- On the front of a robot's elbow housing, this box gives the user compressed air and signals for the gripper.
- Housing: a flat machined face of about 130 x 130 mm, with a cable window of 76 x 92 mm whose middle lies 10 mm off the box's.
- Air coupling: M12 bulkhead type, its stem 17 mm long, held by a nut inside; 8 mm hose.
- Signal socket: body 21 mm across, reaching 14 mm in; flange 36 x 36 mm with M3 screws on a 28 mm square.
- Users may later add up to three cable glands on one side and want marked places for them.
- Loads: plugging by hand, knocks from hoses. IP54.
- Yearly volume: 800.

Hose and cable must turn behind their connectors, so the box is 40 mm deep with 34 mm free inside. It measures 128 x 128 mm and covers the window with room to seal.

I mill it from 6061 plate. Folded sheet would have open corners and too little thickness for M3 threads; here the front is 6 mm thick and takes them directly.

Two crossing pockets, 116 x 90 and 90 x 116 mm, hollow it out from behind. They leave 6 mm walls and solid corners, and through each corner an M5 screw runs on a 106 mm square, its head sunk. So the screws stay outside the sealed room.

The ports, 12.5 mm for air and 22 mm for the socket, lie 44 mm apart so that both can be gripped. On one side three round recesses, 24 mm across and 1.5 mm deep, mark where holes for glands may be drilled and tapped; the 4.5 mm of wall left there holds three turns of a gland's 1.5 mm pitch. Only the middle one can take a lock nut instead: the outer two lie 34 mm off the middle, and the flat wall inside ends at 35 mm, where the pocket's corner begins. Tumbling and paint finish it.

CAD program (build123d, mm):

```python
"""User box."""

import math
from functools import cache
from typing import NamedTuple
from build123d import *

WORLD = Location()
LEAD = 0.5  # lead-in chamfer
PITCH = {3: 0.5, 4: 0.7, 5: 0.8, 6: 1, 8: 1.25, 10: 1.5, 12: 1.75, 16: 2, 20: 2.5}
TAP_DRILL = {3: 2.5, 4: 3.3, 5: 4.2, 6: 5, 8: 6.8, 10: 8.5, 12: 10.2, 16: 14, 20: 17.5}
CLEARANCE = {3: 3.4, 4: 4.5, 5: 5.5, 6: 6.6, 8: 9, 10: 11, 12: 13.5, 16: 17.5}
COUNTERBORE = {4: 8, 5: 10, 6: 11, 8: 15, 10: 18, 12: 20, 16: 26}
CAP_HEAD = {3: (5.5, 2.5), 4: (7, 3), 5: (8.5, 4), 6: (10, 5), 8: (13, 6), 10: (16, 8), 12: (18, 10), 16: (24, 14)}  # across, key
BUTTON_HEAD = {3: (5.7, 1.65, 2), 4: (7.6, 2.2, 2.5), 5: (9.5, 2.75, 3), 8: (14, 4.4, 5)}  # across, high, key
HEX_HEAD = {6: (10, 4), 8: (13, 5.3), 16: (24, 10)}  # across flats, high
WASHER = {8: (8.4, 16, 1.6), 10: (10.5, 20, 2), 16: (17, 30, 3)}  # ISO 7089, 300 HV: bore, outside, thickness
POINT = 0.3  # height of a drill's point, in diameters
X, Y, Z = Vector(1, 0, 0), Vector(0, 1, 0), Vector(0, 0, 1)


def facing(normal, x=0, y=0, z=0, x_dir=None):
    """The plane through a point that looks along normal."""
    return Plane((x, y, z), x_dir or (Y if abs(normal.X) > 0.5 else X), normal)


def polar(radius, angle):
    return radius * math.cos(math.radians(angle)), radius * math.sin(math.radians(angle))


def circle_of(across, count, start=0):
    return [polar(across / 2, start + 360 * k / count) for k in range(count)]


def corners_of(width, height):
    return [(u * width / 2, v * height / 2) for u, v in ((1, 1), (-1, 1), (-1, -1), (1, -1))]


def rounded(points):
    """The face inside corners (x, y) or (x, y, radius)."""
    turns, points = [], [p for p, following in zip(points, points[1:] + points[:1]) if p[:2] != following[:2]]
    for before, here, after in zip(points[-1:] + points[:-1], points, points[1:] + points[:1]):
        corner, radius = Vector(*here[:2]), here[2] if len(here) > 2 else 0
        back, on = ((Vector(*p[:2]) - corner).normalized() for p in (before, after))
        half = math.radians(back.get_angle(on)) / 2
        reach = radius / math.tan(half)
        crown = corner + (back + on).normalized() * (radius / math.sin(half) - radius) if radius else None
        turns.append((corner + back * reach, crown, corner + on * reach))
    edges = []
    for (start, crown, end), following in zip(turns, turns[1:] + turns[:1]):
        if crown is not None:
            edges.append(Edge.make_three_point_arc(start, crown, end))
        if (following[0] - end).length > 1e-6:
            edges.append(Edge.make_line(end, following[0]))
    return upward(Face(Wire(edges)))


def upward(face):
    return face if face.normal_at().Z > 0 else Face(Wire([e.reversed() for e in face.outer_wire().order_edges()[::-1]]))


def oblong(x0, x1, y0, y1, radius=0):
    return rounded([(x0, y0, radius), (x1, y0, radius), (x1, y1, radius), (x0, y1, radius)])


def centred(width, height, radius=0):
    return oblong(-width / 2, width / 2, -height / 2, height / 2, radius)


def disc(across, x=0, y=0):
    return Face(Wire.make_circle(across / 2, Plane((x, y, 0))))


def prism(face, z0, z1, at=Plane.XY, edge=0):
    solid = Solid.extrude(Pos(0, 0, z0) * face, (0, 0, z1 - z0))
    if edge:
        solid = solid.fillet(edge, [e for group in (0, -1) for e in solid.edges().group_by(Axis.Z)[group]])
    return at.location * solid


def spun(profile, at=Plane.XY):
    """The solid of a profile (radius, z) or (radius, z, corner radius) about the plane's normal."""
    return at.location * Solid.revolve(Plane.XZ.location * rounded(list(profile)), 360, Axis.Z)


def cut(*solids):
    add(list(solids), mode=Mode.SUBTRACT)


class Skim(NamedTuple):
    """A face that is milled flat: round, or oblong about the plane's origin."""

    at: Plane
    width: float
    height: float = 0
    corner: float = 10
    stock: float = 8

    def solid(self):
        return prism(centred(self.width, self.height, self.corner) if self.height else disc(self.width), 0, self.stock, self.at)


class Seat(NamedTuple):
    """A machined bore below its plane, with a lead-in."""

    at: Plane
    across: float
    depth: float
    lead: float = LEAD

    def solid(self):
        r = self.across / 2
        mouth = [(r, -self.lead), (r + self.lead, 0)] if self.lead else [(r, 0)]
        return spun([(0, -self.depth), (r, -self.depth), *mouth, (0, 0)], self.at)

    def below(self, across, depth, lead=LEAD):
        """The next step of the same bore."""
        return Seat(self.at.offset(-self.depth), across, depth, lead)


class Holes(NamedTuple):
    """Drilled holes below a plane; tapped, reamed or counterbored. Metal may stand above the plane by over."""

    at: Plane
    spots: list
    across: float
    depth: float
    tap: int = 0
    tapped: float = 0
    sink_across: float = 0
    sink: float = 0
    reamed: bool = False
    over: float = 0

    def solids(self):
        r, top = self.across / 2, self.over
        profile = [(0, -self.depth - POINT * self.across), (r, -self.depth)]
        if self.tap:
            profile += [(r, -self.tapped), (self.tap / 2, -self.tapped)]
            r = self.tap / 2
        if self.sink_across:
            profile += [(r, -self.sink), (self.sink_across / 2, -self.sink)]
            r = self.sink_across / 2
        hole = spun(profile + [(r, top), (0, top)])
        return [self.at.location * Pos(*spot) * hole for spot in self.spots]


def tapped(at, spots, size, depth, drilled=0, **more):
    return Holes(at, spots, TAP_DRILL[size], drilled or depth + math.ceil(2 * PITCH[size]), size, depth, **more)


class Bolting(NamedTuple):
    """A set of screws. The plane is the joint face and looks toward the heads; grip is what they clamp, without their washers."""

    name: str
    at: Plane
    spots: list
    size: int
    length: int
    grip: float
    sink: float = 0
    kind: str = "ISO4762"
    washer: bool = False

    @property
    def head(self):
        return self.grip + (WASHER[self.size][2] if self.washer else 0)

    def on(self, place):
        return self._replace(at=Plane(place * self.at.location))

    def clear(self):
        sunk = dict(sink_across=round(1.06 * WASHER[self.size][1]) if self.washer else COUNTERBORE[self.size], sink=self.sink) if self.sink else {}
        return Holes(self.at.offset(self.grip + self.sink), self.spots, CLEARANCE[self.size], self.grip + self.sink + 0.5, **sunk)

    def taps(self, through=0):
        if through:
            return tapped(self.at, self.spots, self.size, through + 2 * PITCH[self.size], through + 4 * PITCH[self.size])
        return tapped(self.at, self.spots, self.size, math.ceil(self.length - self.head + 1.5 * PITCH[self.size]))

    def screws(self, frame=WORLD):
        return [frame * self.at.location * Pos(*spot, self.head) * make_screw(self.kind, self.size, self.length) for spot in self.spots]

    def washers(self, frame=WORLD):
        return [frame * self.at.location * Pos(*spot, self.grip) * make_ring(*WASHER[self.size]) for spot in self.spots]

    def copies(self):
        return [f"{self.name}-{k + 1}" for k in range(len(self.spots))]

    def washer_copies(self):
        return [copy.replace("screw", "washer") for copy in self.copies() if self.washer]


def machine(*features):
    """Takes skims, seats and holes out of the part that is being built."""
    for feature in features:
        cut(*(feature.solids() if isinstance(feature, Holes) else [feature.solid()]))


def hexagon(across_flats):
    return rounded(circle_of(across_flats / math.cos(math.pi / 6), 6))


@cache
def make_screw(kind, size, length):
    with BuildPart() as screw:
        r, tip = size / 2, min(0.12 * size, 0.6)
        add(spun([(0, -length), (r - tip, -length), (r, tip - length), (r, 0), (0, 0)]))
        if kind == "ISO4017":
            add(prism(hexagon(HEX_HEAD[size][0]), 0, HEX_HEAD[size][1]))
        elif kind == "ISO4026":
            cut(prism(hexagon(size / 2), -size / 2, 0))
        elif kind == "ISO7380":
            across, high, key = BUTTON_HEAD[size]
            add(spun([(0, 0), (across / 2, 0), (across / 2, 0.15 * high), (0.42 * across, 0.55 * high), (0.65 * key, high), (0, high)]))
            cut(prism(hexagon(key), 0.4 * high, high))
        else:
            across, key = CAP_HEAD[size]
            add(spun([(0, 0), (across / 2, 0), (across / 2, 0.9 * size), (across / 2 - 0.1 * size, size), (0, size)]))
            cut(prism(hexagon(key), 0.45 * size, size))
    return screw.part


@cache
def make_ring(bore, across, width):
    """Washers, shims and retaining rings."""
    with BuildPart() as ring:
        with BuildSketch():
            Circle(across / 2)
            Circle(bore / 2, mode=Mode.SUBTRACT)
        extrude(amount=width)
    return ring.part


def through(bolting):
    return CLEARANCE[bolting.size], bolting.spots


AIR_THREAD = 12
USER_BOX = (128, 128, 40)
USER_BOX_WALL = 6
USER_KNOCKOUTS = (-34, 0, 34)
USER_SCREWS = Bolting("User box screw", Plane.XY, corners_of(106, 106), 5, 45, USER_BOX[2] - 5.5, 5.5)
USER_AIR, USER_SOCKET = (2, 22), (2, -22)
USER_OUTLINE = centred(*USER_BOX[:2], 10)
USER_POCKETS = [Skim(facing(-Z, z=USER_BOX[2] - USER_BOX_WALL), *size, stock=USER_BOX[2]) for size in ((116, 90), (90, 116))]
USER_PORTS = [Holes(Plane.XY.offset(USER_BOX[2]), [spot], across, USER_BOX_WALL + 1) for spot, across in ((USER_AIR, AIR_THREAD + 0.5), (USER_SOCKET, 22))]
USER_SOCKET_SCREWS = Bolting("User socket screw", Plane.XY.offset(USER_BOX[2]), [(USER_SOCKET[0] + u, USER_SOCKET[1] + v) for u, v in corners_of(28, 28)], 3, 8, 3)
USER_DIMPLES = [Seat(facing(-Y, x, -USER_BOX[1] / 2, USER_BOX[2] / 2), 24, 1.5, 0) for x in USER_KNOCKOUTS]

with BuildPart() as box:
    extrude(USER_OUTLINE, USER_BOX[2])
    machine(*USER_POCKETS, *USER_PORTS, *USER_DIMPLES, USER_SCREWS.clear(), USER_SOCKET_SCREWS.taps(USER_BOX_WALL))

result = box.part
```
